Job: inside a walking toy, turn an arm to and fro from a pin on the leg's rocker. One design should serve both sides, which are mirror images.

- Datum: the shoulder axis, with distances outward from the toy's centre plane.
- Arm: an ABS peg 11 mm across ends at 25.6. From there a 7.7 mm square with 0.6 mm corners goes 3.2 mm inward. Two of its flats lie along the line to the pin. A clearance hole for a 2.3 mm screw runs down the axis into the arm.
- Rocker pin: acetal, 4 mm across, from 26.6 in to 22.5. Its distance from the shoulder varies between 21.7 and 22.1 mm as it swings.
- The shell's collar ends at 25.75.
- Motion: about 15° in all, 125 strokes a minute.
- Load: 18 N at the pin in mid-stroke, when a child holds the arm.
- Dry, no service. 200,000 a year.

The pin's distance changes by 0.4 mm over a stroke, so a round hole would jam. I give it a slot 4.2 mm wide, whose length leaves about 0.5 mm spare at the near end and 0.7 at the far end.

PA6 runs against the acetal pin as an unlike plastic. Injection moulding forms socket, slot and hub in one straight pull.

The arm is 2.4 mm thick and tapers from 10 to 8.6 mm wide. At the hub's edge, 18 N × 14.9 mm = 268 N mm on a 9.6 × 2.4 mm section gives 7 MPa.

The 13.6 mm hub holds a square socket with 0.15 mm of play and a 0.3 mm lead-in. It leaves about 1.5 mm of wall at the corners, and 1.2 mm at the mouth of the lead-in. A 1.4 mm floor with a 2.5 mm hole lets one screw hold lever, peg and arm together.

The outline is symmetrical about its long line, so the same piece turned over fits the other side.

The part in build123d (millimetres):

```python
"""Arm lever."""

import math
from build123d import *

LEAD_IN = 0.3
CLEAR_23 = 2.5
HIP, SHOULDER = (96.5, 66.5), (107, 106)
PLAY = 0.15
ROCKER_ARM = 19.2
PIN_D = 4
LEVER_IN = 23.2
LEVER_OUT = 25.6
ARM_PEG_D = 11
ARM_KEY = 7.7
KEY_LENGTH = 3.2


def polar(r, angle, at=(0, 0)):
    return (at[0] + r * math.cos(math.radians(angle)), at[1] + r * math.sin(math.radians(angle)))


def bearing(a, b):
    return math.degrees(math.atan2(b[1] - a[1], b[0] - a[0]))


def joined(runs):
    """A closed wire from corners, each one point or the three points of an arc."""
    edges = []
    for run, after in zip(runs, runs[1:] + runs[:1]):
        edges += [Edge.make_three_point_arc(*run)] if len(run) == 3 else []
        edges.append(Edge.make_line(run[-1], after[0]))
    return Wire(edges)


def corners(points):
    """An outline through corners (x, y, radius), anticlockwise; called with a size, it grows by that much."""
    def outline(grow=0):
        runs = []
        for i, p in enumerate(points):
            come, go = bearing(points[i - 1], p), bearing(p, points[(i + 1) % len(points)])
            turn = (go - come + 180) % 360 - 180
            out, slant, way = come + turn / 2 - 90, math.cos(math.radians(turn / 2)), math.copysign(1, turn)
            tip = polar(grow / slant, out, p)
            if len(p) == 2:
                runs.append([tip])
                continue
            r = way * max(p[2] + way * grow, 0.1)
            centre = polar(-r / slant, out, tip)
            runs.append([polar(r, a, centre) for a in (come - 90, out, go - 90)])
        return joined(runs)
    return outline


def belt(circles):
    """An outline round circles (x, y, radius), anticlockwise; a negative radius is a hollow."""
    def outline(grow=0):
        if len(circles) == 1:
            return Wire.make_circle(circles[0][2] + grow, Plane(origin=circles[0][:2]))
        normals = [bearing(a, b) - math.degrees(math.acos((a[2] - b[2]) / math.dist(a[:2], b[:2]))) for a, b in zip(circles, circles[1:] + circles[:1])]
        runs = []
        for i, c in enumerate(circles):
            turn = (normals[i] - normals[i - 1]) % 360 - 360 * (c[2] < 0)
            runs.append([polar(c[2] + grow, normals[i - 1] + turn * k / 2, c) for k in range(3)])
        return joined(runs)
    return outline


def oblong(x0, x1, y0, y1, *radius):
    return corners([(x, y, *radius) for x, y in ((x0, y0), (x1, y0), (x1, y1), (x0, y1))])


def slab(outline, z0, z1, draft=0.6, grow=0):
    """The outline raised from z0 to z1, narrowing by its draft."""
    if not draft:
        return Solid.extrude(Face(Pos(0, 0, z0) * outline(grow)), (0, 0, z1 - z0))
    return Solid.make_loft([Pos(0, 0, z0) * outline(grow), Pos(0, 0, z1) * outline(grow - abs(z1 - z0) * math.tan(math.radians(draft)))], ruled=True)


def peg(at, d, z0, z1, draft=0.6):
    """A round boss or hole of diameter d at z0, narrowing to z1."""
    base, height = Plane(origin=(*at[:2], z0), x_dir=(1, 0, 0), z_dir=(0, 0, z1 - z0)), abs(z1 - z0)
    return Solid.make_cone(d / 2, d / 2 - height * math.tan(math.radians(draft)), height, base) if draft else Solid.make_cylinder(d / 2, height, base)


def square_socket(key, mouth, floor, grow, *radius):
    """A square hole with a lead-in."""
    square = oblong(-key / 2, key / 2, -key / 2, key / 2, *radius)
    return [slab(square, mouth, floor, 0.6 * (grow > 0), grow), slab(square, mouth, mouth + math.copysign(LEAD_IN + 0.1, floor - mouth), 45, grow + LEAD_IN)]


def keyed_hub(key, face, d):
    """The hub of a lever, and the square socket and screw hole to cut in it."""
    floor = face - KEY_LENGTH - 0.05
    return peg((0, 0), d, face, floor - 1.4), [*square_socket(key, face, floor, PLAY / 2, 0.5), peg((0, 0), CLEAR_23, face, floor - 2, 0)]


reach = math.dist(HIP, SHOULDER) - ROCKER_ARM
hub, socket = keyed_hub(ARM_KEY, LEVER_OUT, ARM_PEG_D + 2.6)
with BuildPart() as lever:
    add([hub, slab(belt(((0, 0, 5), (reach + 1, 0, 4.3))), LEVER_OUT, LEVER_IN)])
    add([*socket, slab(belt(((reach - 0.4, 0, PIN_D / 2 + 0.1), (reach + 1, 0, PIN_D / 2 + 0.1))), 20, 30, 0)], mode=Mode.SUBTRACT)

result = lever.part
```
